Each propeller of a spraying drone needs a second hold for its two blade screws, above the blades. From the shaft's axis, the 8 mm shoulders stand at ±35 mm on one line and the part lies on four posts, 9 mm across, at ±12 mm along that line and ±13 across it, clamped there by M4 screws; under it, washers 24 mm across guide the blades. At 4,200 rpm it takes half of each blade's 2.9 kN pull and, through the washers, each blade's 90 N lift, in rain and pesticide, and 1,200 are required a year.

The pull lies in the plane of the part, 1,450 N at each end, and the lift across it is small, so a flat plate is enough and a laser can cut it. I use 2.28 mm 6061-T6, anodised.

The ends are 24 mm wide, the same as the washers under them. Beside the 8 mm hole that leaves 16 x 2.28 = 36 mm² and 40 MPa; the shoulder presses the hole with 79 MPa. Both are modest for this alloy. The lift bends the ends upward: even if only the M4 screws held the plate down, 23 mm from the blade holes, that would add 90 x 23 / (24 x 2.28² / 6) = 100 MPa, and the 140 MPa together stay well under the alloy's yield point of 240 MPa. The middle widens to 36 mm to cover the posts, with fillets where it meets the ends, and has a 16 mm hole.

A laser's edge is too rough and tapered for a shoulder that must sit without play. The two blade holes are therefore drilled and reamed in a jig, while the M4 holes stay at 4.5 mm clearance.

The part in CadQuery (millimetres):

```python
"""Hub plate."""

import math

import cadquery as cq

PLATE = 2.28
SHAFT_HEAD = 16
BLADE_PIVOT = 35
BLADE_BOLT = 8
HUB_BOSS = (36, 36)
HUB_CORNER = 6
HUB_EAR = 24
HUB_FILLET = 3.5
HUB_PLATE = PLATE
HUB_SCREWS = [(x, y) for x in (-12, 12) for y in (-13, 13)]
CLEAR = {3: 3.4, 4: 4.5, 5: 5.5, 6: 6.6}  # clearance holes

BLADE_PIVOTS = [(s * BLADE_PIVOT, 0) for s in (1, -1)]


def hub_outline():
    """Rounded boss with two round ears, filleted where they meet."""
    x, y = HUB_BOSS[0] / 2, HUB_BOSS[1] / 2
    ear = HUB_EAR / 2
    # centre of the boss corner, and of the fillet between corner and ear
    cx, cy = x - HUB_CORNER, y - HUB_CORNER
    reach = HUB_CORNER + HUB_FILLET
    fy = ear + HUB_FILLET
    fx = cx + math.sqrt(reach**2 - (fy - cy) ** 2)
    # where the corner runs into the fillet
    tx = cx + (fx - cx) * HUB_CORNER / reach
    ty = cy + (fy - cy) * HUB_CORNER / reach
    return (
        cq.Workplane("XY")
        .moveTo(-cx, y)
        .lineTo(cx, y)
        .tangentArcPoint((tx, ty), relative=False)
        .tangentArcPoint((fx, ear), relative=False)
        .lineTo(BLADE_PIVOT, ear)
        .threePointArc((BLADE_PIVOT + ear, 0), (BLADE_PIVOT, -ear))
        .lineTo(fx, -ear)
        .tangentArcPoint((tx, -ty), relative=False)
        .tangentArcPoint((cx, -y), relative=False)
        .lineTo(-cx, -y)
        .tangentArcPoint((-tx, -ty), relative=False)
        .tangentArcPoint((-fx, -ear), relative=False)
        .lineTo(-BLADE_PIVOT, -ear)
        .threePointArc((-BLADE_PIVOT - ear, 0), (-BLADE_PIVOT, ear))
        .lineTo(-fx, ear)
        .tangentArcPoint((-tx, ty), relative=False)
        .tangentArcPoint((-cx, y), relative=False)
        .close()
    )


plate = (
    hub_outline()
    .extrude(HUB_PLATE)
    .faces(">Z")
    .workplane(origin=(0, 0, 0))
    .hole(SHAFT_HEAD)
    .pushPoints(HUB_SCREWS)
    .hole(CLEAR[4])
    .pushPoints(BLADE_PIVOTS)
    .hole(BLADE_BOLT)
)

result = plate
```
